- Covers the top and back of a robot's shoulder and moves with the arm's sideways swing.
- Datum: the shoulder's centre. y is rearward, z down the hanging arm, x across.
- The hood swings about y, 45 degrees toward the chest and 180 outward. A fixed plate stands 110 mm from the centre on the chest side, another behind at y = 73.
- It screws to a bracket face at z = -68 that looks up, with M3 threads at x = ±19, y = 34. The bracket leaves rearward, 54 mm wide, from z = -68 to 27.
- The upper arm, 116 mm across, starts at z = -46.5 and twists about z inside the hood.
- A round lid of 84 mm closes the top at z = -96 and gives access to the screws.
- One form for both shoulders; 40 a year.

Clearance while swinging shapes the top. With 58 mm of half width at z = -96, a sharp edge would reach 112 mm from the centre and strike the plate at 110. A 13 mm edge radius brings it to about 107. The skirt's rounded end comes closer: at 45 degrees toward the chest it reaches about 109, which leaves 1 mm.

In front, the cap ends at z = -47, just above the arm. Behind, a skirt runs down to about z = 115 and stays within y = 71, 2 mm short of the rear plate. A 123 mm bore from z = 0 down gives the twisting arm about 1.5 mm at its fullest corners and more elsewhere, and a 55 mm slot lets the bracket out.

The wall is 2 mm of powder-printed PA12, which makes this closed, curved form without a tool. The skirt's free edge is turned inward to stiffen it. Two inner lugs take the M3 screws through the lid's opening. Left and right halves match, so one hood serves both shoulders.

The model, in build123d:

```python
"""Shoulder hood. A cap over the top of the arm, and a skirt down its back."""

import math
from bisect import bisect
from functools import cache
from itertools import accumulate
from typing import NamedTuple
from build123d import *

Z = Vector(0, 0, 1)
BOTH = LEFT, RIGHT = 1, -1
WALL = 2
SEAM = 0.5
PITCH = {2: 0.4, 2.5: 0.45, 3: 0.5, 4: 0.7, 5: 0.8, 6: 1, 8: 1.25}
CLEARANCE = {2: 2.4, 2.2: 2.6, 2.5: 2.9, 3: 3.4, 4: 4.5, 5: 5.5, 6: 6.6, 8: 9}
HEAD_D = {2: 3.8, 2.2: 4.2, 2.5: 4.5, 3: 5.5, 4: 7, 5: 8.5, 6: 10, 8: 13}
CAP, BUTTON, SUNK, HEX, TAPPING = "ISO4762", "ISO7380", "ISO10642", "ISO4017", "TAPPING"
SCREW_NAME = {CAP: "Cap screw", BUTTON: "Button screw", SUNK: "Sunk screw", HEX: "Hex bolt", TAPPING: "Tapping screw"}
INSERT_D = 4
INSERT_L = 4
YOKE_X = 110
BRACKET_Y = 60
BRACKET_R = 27
SHELF_Z = -50
HAUNCH_T = 18
HOOD = ((-96, 58, -58, 58, 2, 0), (-70, 61, -61, 65, (2.4, 2), 0), (-47, 63, -62, 69, (2.8, 2), 0), (0, 75, -63, 71, (4, 2), 30), (45, 77, -56, 71, (4, 2), 38), (122, 68, -40, 71, (3.4, 2), 46))
HOOD_ENDS = ((13, "flat"), (56, "dome"))
HOOD_OPENING = [(-90, -47), (6, -47, 20), (32, -14, 30), (40, 130), (-90, 130)]
HOOD_RIM = (3, 7)  # the skirt's edge is turned in: its thickness and width
LID_D, LID_Z = 84, HOOD[0][0]
UPPER = ((-46.5, 58, -58, 58, 2), (20, 58, -58, 58, 2.1), (90, 57, -56, 55, 2.4), (160, 56, -52, 50, 2.8), (230, 55, -42, 42, 3.2), (279, 55, -37, 37, 3.2))


def section(x, y0, y1, z0, z1, above, below, mid):
    """The outline across X at x: y0 to y1 wide at height mid, z0 to z1 high; fullness 2 is an ellipse, 6 nearly square."""
    y, half, edges = (y0 + y1) / 2, (y1 - y0) / 2, []
    for high, power in ((z1 - mid, above), (z0 - mid, below)):
        turns = [k * math.pi / 200 for k in range(201)]
        fine = [(x, y + half * math.copysign(abs(math.cos(t)) ** (2 / power), math.cos(t)), mid + high * (math.sin(t) ** (2 / power) if 0 < k < 200 else 0)) for k, t in enumerate(turns)]
        run = [0, *accumulate(math.dist(a, b) for a, b in zip(fine, fine[1:]))]
        spots = [(bisect(run, s := run[-1] * k / 12) - 1, s) for k in range(1, 12)]
        points = [Vector(fine[0]), *(Vector(fine[i]) + (Vector(fine[i + 1]) - Vector(fine[i])) * ((s - run[i]) / (run[i + 1] - run[i])) for i, s in spots), Vector(fine[-1])]
        ways = [Vector(0, 0, math.copysign(run[-1] / 12, way * high)) for way in (1, -1)]
        edges.append(Edge.make_spline(points, ways, parameters=list(range(13)), scale=False))
    return Wire(edges)


def rounded(row, depth, how):
    """Rows that close an end over depth: a "dome", a barrel about "y", or "flat" with an edge of that radius."""
    x, y0, y1, z0, z1, above, below, mid = row
    y, out = (y0 + y1) / 2, []
    for f in (0.12, 0.2, 0.3, 0.4, 0.5, 0.6, 0.7, 0.8, 0.87, 0.93, 0.97, 0.99, 1):
        fy, fz = {"dome": (f, f), "y": (1, f), "flat": (1, 1)}[how]
        edge = abs(depth) * (1 - f) * (how == "flat")
        out.append((x + depth * (1 - math.sqrt(1 - f * f)), y + (y0 - y) * fy + edge, y + (y1 - y) * fy - edge, mid + (z0 - mid) * fz + edge, mid + (z1 - mid) * fz - edge, above, below, mid))
    return out


def even(rows, count):
    """Rows at even steps, on curves that pass through the given ones and never overshoot them."""
    steps = [math.hypot(b[0] - a[0], max(abs(v - u) for u, v in zip(a[1:5], b[1:5]))) for a, b in zip(rows, rows[1:])]
    rates = [[(v - u) / h for u, v in zip(a, b)] for a, b, h in zip(rows, rows[1:], steps)]
    slopes = [rates[0], *([2 * p * q / (p + q) if p * q > 0 else 0 for p, q in zip(a, b)] for a, b in zip(rates, rates[1:])), rates[-1]]
    out = []
    for i in range(count):
        s, k = i * sum(steps) / (count - 1), 0
        while k < len(steps) - 1 and s > steps[k]:
            s, k = s - steps[k], k + 1
        t, h = s / steps[k], steps[k]
        out.append([(1 + 2 * t) * (1 - t) ** 2 * a + t * (1 - t) ** 2 * h * p + t * t * (3 - 2 * t) * b + t * t * (t - 1) * h * q for a, b, p, q in zip(rows[k], rows[k + 1], slopes[k], slopes[k + 1])])
    return out


@cache
def body(rows, wall=0.0, start=None, end=None, along="Z"):
    """A smooth solid through rows (station, half width, front, back, fullness, widest line), along Z or Y.
    start, end: (depth, kind) closes that end. With wall: the room inside, which runs past an open end."""
    rows = [(r[0], -r[1], r[1], r[2], r[3], *(r[4] if isinstance(r[4], tuple) else (r[4], r[4])), r[5] if len(r) > 5 else (r[2] + r[3]) / 2) for r in rows]
    if wall:
        near = [(rows[max(k - 1, 0)], rows[min(k + 1, len(rows) - 1)]) for k in range(len(rows))]
        rows = [(r[0], *(r[i] + wall * math.hypot(1, (b[i] - a[i]) / (b[0] - a[0])) * (1 if i % 2 else -1) for i in range(1, 5)), *r[5:]) for r, (a, b) in zip(rows, near)]
    for way, how in ((1, start), (-1, end)):
        first, rest = (rows[0], rows[1:]) if way > 0 else (rows[-1], rows[-2::-1])
        first = (first[0] + way * (wall if how else -wall / 2), *first[1:])
        rows = ((rounded(first, way * max(how[0] - wall, 1), how[1]) if how else [first]) + rest)[::way]
    at = Plane.ZX if along == "Z" else Plane((0, 0, 0), x_dir=(0, 1, 0), z_dir=(0, 0, 1))
    return Solid.make_loft([at * section(*r) for r in even(rows, 26 if start or end else 16)])


UPRIGHT = (Align.CENTER, Align.CENTER, Align.MIN)
CUT = Mode.SUBTRACT


def aim(point, way, x=None):
    """The place at a point whose z lies along way."""
    return Plane(point, x_dir=x, z_dir=way).location


def outline(corners, plane=Plane.XY):
    """A sketch through corners (u, v) or (u, v, radius)."""
    turn = sum(a[0] * b[1] - b[0] * a[1] for a, b in zip(corners, [*corners[1:], corners[0]]))
    with BuildSketch(plane) as sketch:
        Polygon(*[c[:2] for c in (corners if turn > 0 else corners[::-1])], align=None)
        for u, v, radius in (c for c in corners if len(c) > 2):
            fillet(sketch.vertices().sort_by_distance((u, v, 0))[0], radius)
    return sketch.sketch


def at_x(x):
    """The sketch plane (y, z)."""
    return Plane.YZ.offset(x)


def at_z(z):
    return Plane.XY.offset(z)


def pegs(spots, way, d, length, start=0, mode=Mode.ADD):
    """Cylinders that run along way, from start beyond each spot."""
    with Locations(*[aim(Vector(spot) + way * start, way) for spot in spots]):
        Cylinder(d / 2, length, align=UPRIGHT, mode=mode)


def drill(spots, way, d, depth, start=0):
    pegs(spots, way, d, depth, start, CUT)


def block(x0, x1, y0, y1, z0, z1, mode=Mode.ADD):
    with Locations(((x0 + x1) / 2, (y0 + y1) / 2, (z0 + z1) / 2)):
        Box(abs(x1 - x0), abs(y1 - y0), abs(z1 - z0), mode=mode)


class Screws(NamedTuple):
    """A set of like screws. Their heads bear at spots and look along way; grip is what they clamp."""
    kind: str
    d: float
    length: float
    grip: float
    way: Vector
    spots: list

    @property
    def piece(self):
        return f"{SCREW_NAME[self.kind]} {'' if self.kind == TAPPING else 'M'}{self.d:g}x{self.length:g}"

    @property
    def mouths(self):
        return [Vector(spot) - self.way * self.grip for spot in self.spots]

    @property
    def thread(self):
        return math.ceil(self.length - self.grip + 1.5 * PITCH[self.d])

    def moved(self, place):
        return self._replace(way=(place * Pos(self.way)).position - place.position, spots=[(place * Pos(spot)).position for spot in self.spots])

    def clear(self, sink=0):
        """Cuts the clearance holes, and wells of that depth for the heads."""
        drill(self.spots, -self.way, CLEARANCE[self.d], self.grip)
        if self.kind == SUNK:
            with Locations(*[aim(spot, -self.way) for spot in self.spots]):
                Cone(1.12 * self.d, self.d / 2, 0.62 * self.d, align=UPRIGHT, mode=CUT)
        if sink:
            drill(self.spots, self.way, HEAD_D[self.d] + 1, sink)

    def tap(self, through=0):
        """Cuts the tapped holes: through a wall of that thickness, or blind with the tap drill running on."""
        drill(self.mouths, -self.way, self.d, through or self.thread)
        if not through:
            drill(self.mouths, -self.way, self.d - PITCH[self.d], self.thread + 2 * PITCH[self.d])

    def seat_inserts(self):
        drill(self.mouths, -self.way, INSERT_D, max(INSERT_L, self.length - self.grip) + 1.5)

    def threads(self, depth=0):
        """The tapped holes, as a bought part lists them."""
        return [thread(False, self.d, PITCH[self.d], mouth, mouth - self.way * (depth or self.thread)) for mouth in self.mouths]


def thread(male, d, pitch, start, end):
    return {"male": male, "d": d, "pitch": pitch, "from": list(start), "to": list(end)}


HOOD_SCREWS = Screws(CAP, 3, 8, 3, -Z, [(s * 19, 34, SHELF_Z - HAUNCH_T - 3) for s in BOTH])

seat = SHELF_Z - HAUNCH_T
thick, wide = HOOD_RIM
rim = extrude(offset(outline(HOOD_OPENING, at_x(0)), thick), YOKE_X, both=True).split(at_z(-20)) - body(HOOD, wide, *HOOD_ENDS)
with BuildPart() as hood:
    add(body(HOOD, 0, *HOOD_ENDS))
    add(body(HOOD, WALL, (16, "flat"), HOOD_ENDS[1]) - rim, mode=CUT)
    for x, y, _ in HOOD_SCREWS.spots:
        add(Solid.make_box(14, 60, 7, Plane((x - 7, y - 6, seat - 7))) & body(HOOD, WALL / 2, *HOOD_ENDS))
    extrude(outline(HOOD_OPENING, at_x(0)), YOKE_X, both=True, mode=CUT)
    drill([(0, 0, 0)], Z, 2 * (UPPER[1][1] + 3.5), 2 * YOKE_X)
    block(-BRACKET_R - SEAM, BRACKET_R + SEAM, BRACKET_Y - 10, YOKE_X, seat - SEAM, BRACKET_R + SEAM, CUT)
    drill([(0, 0, LID_Z)], Z, LID_D + SEAM, 2 * WALL)
    HOOD_SCREWS.clear(4)

result = hood.part
```
